- Task: close the front of a robot joint's gear head, clamp its output bearing, hold the output seal and seat the robot's fixed link.
- Datum: the gear housing's front face, forward positive, sizes in mm.
- Gear housing: 70 rim, 55 bore. A shim on the bearing's outer ring (45 to 55) lies with its face at -2.8. It must be nipped by 0.04 at least, with 7 to 10 kN.
- On a 65 circle: sixteen M2.5 screws at 11.25° + 22.5°k, heads 4.4 wide and 1.85 high; fifteen M2.5 link screws at 22.5°k; a 3 dowel at 0°.
- Link: 50 through bore; pockets 5 wide and 2 deep over the sixteen heads.
- Seal 38 x 47 x 4 on a turning ring that ends at +5.
- Loads: 96 N m torque, 60 N m tipping.
- Dust outside, grease inside.
- Quantity: 1,500 a year.

This ring clamps with up to 10 kN through a thin rim, so I choose 7075, turned from tube in two chuckings, drilled, tumbled and anodised black.

The rim is 2.5 mm thick. Behind it a 54.94 mm pilot reaches 2.84 mm into the housing, 0.04 mm more than the shim's depth, and that difference makes the nip. It is the least allowed and leaves nothing for tolerances, so each unit is measured and its shim picked by thickness for a nip of 0.04 to 0.09 mm. The pilot has play because the housing's own bore centres the bearing. An O-ring groove 1.3 mm wide runs round it.

In front a 50 mm step, 2 mm high, centres the link. Its foot has a 0.4 mm blend, so the link's bore needs a 0.5 mm chamfer to sit flat on the rim. The seal presses into a 47 mm seat 4.3 mm deep and stops on a 45 mm shoulder, 0.3 mm below the front.

The sixteen screw heads sit in recesses 0.3 mm deep. They stand 1.55 mm proud and keep 0.45 mm of room in the link's pockets. All screw holes are 2.9 mm, and the dowel's is 3.1 mm.

CAD program (build123d, mm):

```python
"""Front flange, built about the axis z: z = 0 is its own front face, 4.5 ahead of the gear housing's, and +z points to the rear."""

import math
from build123d import *

OD = 70
EDGE = 0.3
LOOSE = 0.06
M2, M25, M3 = 2, 2.5, 3
CLEAR = {M2: 2.4, M25: 2.9, M3: 3.4}
GLAND_W = 1.3
GLAND_DEPTH = 0.8
GLAND_AT = 0.7
STEP_D, STEP_BLEND = 50, 0.4
STEP_H, FLANGE_T, PILOT_L = 2, 2.5, 2.8
RIM_PCD, RIM_N = 65, 16
RIM_PITCH = 360 / RIM_N
SCREW_ANGLES = [RIM_PITCH * (k + 0.5) for k in range(RIM_N)]
DOWEL_ANGLE, *MOUNT_ANGLES = [RIM_PITCH * k for k in range(RIM_N)]
RECESS_D, RECESS_DEPTH = 4.7, 0.3
DOWEL_HOLE = 3.1
SEAL_OD = 47
SEAL_W, SEAL_SUNK, SEAL_STOP_D = 4, 0.3, 45
OUTPUT_BEARING = (30, 55, 10)
RACE_BORE, RACE_OD, RACE_W = OUTPUT_BEARING
NIP = 0.04
SPLINE_STEP_D = 48
Z_FLANGE = 0.5
Z_RIM = Z_FLANGE + STEP_H
Z_BEARING_HOUSING = Z_RIM + FLANGE_T
Z_RACE_SHIM = Z_BEARING_HOUSING + PILOT_L
UP = (Align.CENTER, Align.CENTER, Align.MIN)


def polar(d, angle):
    return d / 2 * math.cos(math.radians(angle)), d / 2 * math.sin(math.radians(angle))


def circle_of(d, angles, z=0):
    return [(*polar(d, a), z) for a in angles]


def chamfered(corners):
    """The points (diameter, z) of a turned outline; a third number chamfers that corner."""
    points = []
    for before, (d, z, *size), after in zip(corners[-1:] + corners, corners, corners[1:] + corners[:1]):
        for other in (before, after) if size else ():
            share = size[0] / math.hypot((other[0] - d) / 2, other[1] - z)
            points.append((d + (other[0] - d) * share, z + (other[1] - z) * share))
        if not size:
            points.append((d, z))
    return points


def half_section(corners):
    """The sketch that a turned piece is revolved from."""
    with BuildSketch(Plane.XZ) as sketch:
        with BuildLine():
            Polyline([(d / 2, z) for d, z in dict.fromkeys(chamfered(corners))], close=True)
        make_face()
    return sketch.sketch


def groove(top_d, floor_d, z, width):
    """The sketch of a square groove, outside or inside."""
    return half_section([(top_d, z), (floor_d, z), (floor_d, z + width), (top_d, z + width)])


FLANGE_L = Z_RACE_SHIM - Z_FLANGE + NIP
FLANGE_BACK = STEP_H + FLANGE_T
FLANGE_SECTION = [
    (SEAL_OD, 0, EDGE), (STEP_D, 0, EDGE), (STEP_D, STEP_H), (OD, STEP_H, EDGE), (OD, FLANGE_BACK, EDGE),
    (RACE_OD - LOOSE, FLANGE_BACK), (RACE_OD - LOOSE, FLANGE_L, EDGE), (SPLINE_STEP_D, FLANGE_L, EDGE), (SPLINE_STEP_D, FLANGE_L - 1.5),
    (SEAL_STOP_D, FLANGE_L - 1.5), (SEAL_STOP_D, SEAL_SUNK + SEAL_W), (SEAL_OD, SEAL_SUNK + SEAL_W)]
FLANGE_GLAND = (RACE_OD, RACE_OD - 2 * GLAND_DEPTH, FLANGE_BACK + GLAND_AT, GLAND_W)

with BuildPart() as flange:
    revolve(half_section(FLANGE_SECTION), Axis.Z)
    fillet(flange.edges().filter_by(GeomType.CIRCLE).filter_by_position(Axis.Z, STEP_H, STEP_H).sort_by(SortBy.RADIUS)[0], STEP_BLEND)
    revolve(groove(*FLANGE_GLAND), Axis.Z, mode=Mode.SUBTRACT)
    with Locations(circle_of(RIM_PCD, SCREW_ANGLES + MOUNT_ANGLES)):
        Hole(CLEAR[M25] / 2)
    with Locations(polar(RIM_PCD, DOWEL_ANGLE)):
        Hole(DOWEL_HOLE / 2)
    with Locations(circle_of(RIM_PCD, SCREW_ANGLES, STEP_H)):
        Cylinder(RECESS_D / 2, RECESS_DEPTH, align=UP, mode=Mode.SUBTRACT)

result = flange.part
```
